- Floating base for a quadcopter's autopilot, which must be shielded from rotor vibration at 80 to 117 Hz.
- Autopilot: 44 × 84 mm, 38 g, stuck on by its flat underside.
- Four hollow silicone dampers stand at (±29, ±31) from the autopilot's middle. Each buttons into a 6.5 mm hole in a sheet 3 mm thick.
- Deck posts at (±53, ±53), 5 mm across, must not be touched when the plate sways.
- Some mass in the plate helps, since soft dampers isolate a heavier load better.
- The workshop cuts sheet but not carbon fibre. 12 a year.

The dampers' groove fixes the thickness at 3 mm, so what remains is the sheet and its outline. Phenolic laminate is stiff enough to keep the autopilot flat, and routing it needs no tooling.

The middle is the autopilot's own 44 × 84 mm, so the tape has full contact. Four ears reach out to x = ±36 for the dampers, which leaves 3.75 mm of sheet outside each hole. The ears taper outward from a wider root, and all outer corners are rounded to 4 mm. More than 20 mm remains to the deck posts.

The plate weighs about 46 cm² × 0.3 cm × 1.4 g/cm³ = 19 g. That makes some 57 g on the dampers instead of 38 g, which lowers their natural frequency by about a fifth.

The part in build123d (millimetres):

```python
"""Autopilot plate. Floats on four dampers, and adds to the mass that they carry"""

from build123d import *

M3_CLEAR = 3.4


def four(x, y, about=(0, 0)):
    """The corners of a rectangle of holes."""
    return [(about[0] + i * x, about[1] + j * y) for j in (-1, 1) for i in (-1, 1)]


def both(points):
    """Points of the +x side with their mirror images."""
    return [*points, *((-x, y) for x, y in reversed(points))]


PLATE = 2
TOP_PLATE = 3
OUTLINE_R = 4
WINDOW_CORNER = 4
AUTOPILOT, AUTOPILOT_EAR, DAMPERS = (44, 84, 13), (36, 24, 38), four(29, 31)
DAMPER_NECK = 6.5


def plate(outline, windows, holes, thickness=PLATE, corner=WINDOW_CORNER, bores=()):
    """A routed plate with screw holes; a window is x, y, width, length, and bores are further holes, a diameter and its places."""
    with BuildPart() as part:
        with BuildSketch() as flat:
            Polygon(*both(outline), align=None)
            fillet(flat.vertices(), OUTLINE_R)
            for x, y, w, l in windows:
                with Locations((x, y)):
                    RectangleRounded(w, l, min(corner, min(w, l) / 2 - 0.3), mode=Mode.SUBTRACT)
            for d, places in ((M3_CLEAR, holes), *bores):
                if places:
                    with Locations(*places):
                        Circle(d / 2, mode=Mode.SUBTRACT)
        extrude(amount=thickness)
    return part.part


half_w, half_l, (reach, inner, outer) = AUTOPILOT[0] / 2, AUTOPILOT[1] / 2, AUTOPILOT_EAR
ear = [(half_w, inner - 6), (reach, inner), (reach, outer), (half_w, half_l)]

result = plate([*((x, -y) for x, y in reversed(ear)), *ear], [], [], TOP_PLATE, bores=[(DAMPER_NECK, DAMPERS)])
```
